The left wheel of a floor robot hangs on an arm that swings down 25 degrees, and this is the arm's inboard half, holding motor, gears and axle. From the motor's face on the pivot axis, outboard positive, it meets: the motor (24.4 mm across, 6.4 pilot, two M3 threads 17 apart) and chassis saddles of 28.8 bore at -12 to -10 and -2.8 to -0.4; 2 mm gear pins at 10, 21.5 and 34.5 mm toward the axle, which lies at 49.5, behind the pivot and 5 mm below it when the robot stands; gears from 2.1 to 12.4, the largest 24.3 across on the axle; a 7 × 4 bush ending at 2.0; a lid at 10.3, held by three 2.2 × 6.5 screws, one 9 mm from the pivot on the side away from the axle and two at 39 mm toward it, 13 to either side of the row of pins; a spring pulling 9.3 N rearward, 24.5 above the pivot at 8.3; and a switch button 5 ahead and 20 to 21 above the pivot at 1.5, to be pressed by 0.8 to 2 at full drop. The wheel puts 14 N on the axle at -8.5, and its tyre reaches to -0.8, the middle of its hub to -4.1; 60,000 a year, in dust.

The largest gear sets the width. At 24.3 mm across, with 0.5 of air and 1.8 mm walls, the case is 29 wide with round ends, and 32.6 over the two screw bosses at 39 mm. The same width suits the motor's end.

Moulded ABS lets one piece do several jobs. A sleeve round the motor, 14.5 mm long, is also the pivot's journal, 28.1 to 28.5 mm across in the 28.8 saddles. The motor thus sits on the pivot and its leads hardly move. The gear pins press into blind holes of 1.98 mm on small raised pads. The bush sits in an 11 mm boss that projects toward the wheel and shortens the overhang.

The spring's horn is 6 × 4 mm. Its pull acts 10 mm above the root: 93 N mm / 24 mm³ is 4 MPa, low enough for a load that never stops. A second finger stands upright only at full drop, with its rear face, after draft, 3.7 mm ahead of the pivot where it meets the button. That presses it by 5 - 3.7 = 1.3 mm.

The part in CadQuery (millimetres):

```python
"""Left gear case. x runs from the pivot to the axle, z outboard from the motor's face; the finished part's top is toward -y."""

import math
import cadquery as cq
from cadquery.selectors import BoxSelector, NearestToPointSelector

DRAFT = 0.7
THIN_COVE = 0.8
TIGHT_COVE = 0.6
SIDES = (-1, 1)
SMALL = dict(d=2.2, length=6.5, head=4.2, high=1.83, pilot=1.75, clear=2.6, boss=5.2)
WHEEL_D = 64
PIVOT_Z = 37
ARM_R = 14.5
DROP = 25
HORN = 24.5
MODULE = 0.5
PINION = 13
WHEEL_TEETH = (27, 33, 39, 47)  # 57.2 : 1
WHEEL_SHAFTS = [sum(PINION + z for z in WHEEL_TEETH[:k]) * MODULE / 2 for k in range(5)]
ARM = WHEEL_SHAFTS[-1]
ARM_TILT = math.degrees(math.asin((PIVOT_Z - WHEEL_D / 2) / ARM))
CASE_FLOOR = 1.6
CASE_SPLIT = 10.3
GEAR_Z = 2.1
PIN_D = 2
PIN_Z = 0.6
ARM_SCREWS, MOTOR_PITCH = [(-9, 0), (39, 13), (39, -13)], 17
AXLE_D = 4
BUSH_D = 7
BUSH_LENGTH = 4
LIFT_FINGER = 3.6


def arm_block(d, end):
    """The arm's outline, d wide at the split, extruded down to end and narrowing by the draft."""
    return (
        cq.Workplane("XY", origin=(ARM / 2, 0, CASE_SPLIT))
        .slot2D(ARM + d, d)
        .extrude(end - CASE_SPLIT, taper=DRAFT)
    )


def round_blocks(d, places, z0, z1, draft=DRAFT):
    """Discs extruded from z0 to z1, narrowing by the draft."""
    height = abs(z1 - z0)
    cone = cq.Solid.makeCone(
        d / 2,
        d / 2 - height * math.tan(math.radians(draft)),
        height,
        dir=cq.Vector(0, 0, 1 if z1 > z0 else -1),
    )
    return (
        cq.Workplane("XY", origin=(0, 0, z0))
        .pushPoints(places)
        .eachpoint(lambda loc: cone.moved(loc), useLocalCoordinates=True)
    )


def cylinders(d, places, z0, z1):
    return cq.Workplane("XY", origin=(0, 0, z0)).pushPoints(places).circle(d / 2).extrude(z1 - z0)


ARM_PINS = [(s, 0) for s in WHEEL_SHAFTS[1:4]]

# The deep half of a gear case, with bosses for its lid's screws
case = arm_block(2 * ARM_R, 0).union(round_blocks(6.6, ARM_SCREWS, CASE_SPLIT, 0))
web = (
    cq.Workplane("XY", origin=((ARM_SCREWS[0][0] - ARM_R) / 2, 0, CASE_SPLIT))
    .slot2D(ARM_R + ARM_SCREWS[0][0] + 2.4, 2.4)
    .extrude(CASE_FLOOR - CASE_SPLIT, taper=-DRAFT)
)
room = (
    arm_block(2 * (ARM_R - 1.8), CASE_FLOOR)
    .cut(round_blocks(4.8, ARM_SCREWS, CASE_SPLIT, CASE_FLOOR, -DRAFT))
    .cut(web)
)
room = room.edges(
    BoxSelector((-15, -15, 1), (65, 15, 2))  # around the floor
    + BoxSelector((-13, -2, 2), (-10.5, 2, 10))  # beside the web
    + BoxSelector((36, -13, 2), (42, 13, 10))  # beside the screws' bosses
).fillet(THIN_COVE)
case = (
    case.cut(room)
    .union(cylinders(4.2, ARM_PINS, 1, GEAR_Z - 0.1))
    .cut(cylinders(PIN_D - 0.02, ARM_PINS, PIN_Z, GEAR_Z))
    .cut(round_blocks(SMALL["pilot"] + 0.1, ARM_SCREWS, CASE_SPLIT, CASE_FLOOR))
)

# Sleeve that holds the motor and is the arm's inner journal; its root passes the chassis's saddle
profile = (
    cq.Sketch()
    .polygon([(0, 0.5), (16, 0.5), (16, 0), (14.25, 0), (14.05, -14.5), (0, -14.5), (0, 0.5)])
    .vertices(NearestToPointSelector((14.25, 0, 0)))
    .fillet(TIGHT_COVE)
)
sleeve = (
    cq.Workplane("XZ")
    .placeSketch(profile)
    .revolve(360, (0, 0, 0), (0, 1, 0))
    .intersect(arm_block(2 * ARM_R, -15))
)
motor = round_blocks(24.5, [(0, 0)], 0, -14.5, -DRAFT).faces(">Z").edges().fillet(THIN_COVE)
case = (
    case.union(sleeve)
    .cut(motor)
    .cut(cylinders(6.5, [(0, 0)], 0, CASE_FLOOR))
    .cut(cylinders(3.3, [(0, k * MOTOR_PITCH / 2) for k in SIDES], 0, CASE_FLOOR))
)

# Seat of the axle's bush
case = (
    case.union(round_blocks(11, [(ARM, 0)], GEAR_Z - 0.1, -3.5))
    .edges(BoxSelector((ARM - 6, -6, -0.1), (ARM + 6, 6, 0.1)))
    .fillet(THIN_COVE)
)
mouth = GEAR_Z - 0.1
end = mouth - BUSH_LENGTH
bush_r = (BUSH_D - 0.06) / 2
# A tapered lead-in from its mouth, parallel over the grip
seat = (
    cq.Workplane("XZ", origin=(ARM, 0, 0))
    .polyline([(0, mouth), (bush_r + 0.2, mouth), (bush_r, end + 3), (bush_r, end), (0, end)])
    .close()
    .revolve(360, (0, 0, 0), (0, 1, 0))
)
case = case.cut(seat).cut(cylinders(AXLE_D + 0.6, [(ARM, 0)], -4, 0))

# Horn for the spring, upright when the robot stands
horn = (
    cq.Sketch()
    .polygon([(-3, ARM_R - 1.2), (3, ARM_R - 1.2), (3, HORN + 3), (-3, HORN + 3), (-3, ARM_R - 1.2)])
    .vertices(">Y")
    .fillet(2)
)
case = case.union(
    cq.Workplane("XY", origin=(0, 0, CASE_SPLIT))
    .placeSketch(horn)
    .extrude(-4, taper=DRAFT)
    .rotate((0, 0, 0), (0, 0, 1), ARM_TILT)
).cut(cylinders(2, [(0.4, HORN)], 0, CASE_SPLIT).rotate((0, 0, 0), (0, 0, 1), ARM_TILT))
finger = (
    cq.Sketch()
    .polygon(
        [
            (-LIFT_FINGER - 2.5, 12.7),
            (-LIFT_FINGER, 12.7),
            (-LIFT_FINGER, 21.8),
            (-LIFT_FINGER - 2.5, 21.8),
            (-LIFT_FINGER - 2.5, 12.7),
        ]
    )
    .vertices(NearestToPointSelector((-LIFT_FINGER - 2.5, 21.8, 0)))
    .fillet(1.5)
)
case = case.union(
    cq.Workplane("XY", origin=(0, 0, CASE_SPLIT))
    .placeSketch(finger)
    .extrude(-CASE_SPLIT, taper=DRAFT)
    .rotate((0, 0, 0), (0, 0, 1), ARM_TILT + DROP)
)
case = case.edges(
    BoxSelector((35, 14, 3), (43, 15, 10))  # screws' bosses
    + BoxSelector((35, -15, 3), (43, -14, 10))
    + BoxSelector((-5, 13.5, 6), (2, 15, 10))  # horn
    + BoxSelector((-12.5, 7.5, 3), (-9.5, 10.8, 10))  # finger
).fillet(THIN_COVE)

result = case.mirror("XZ")
```
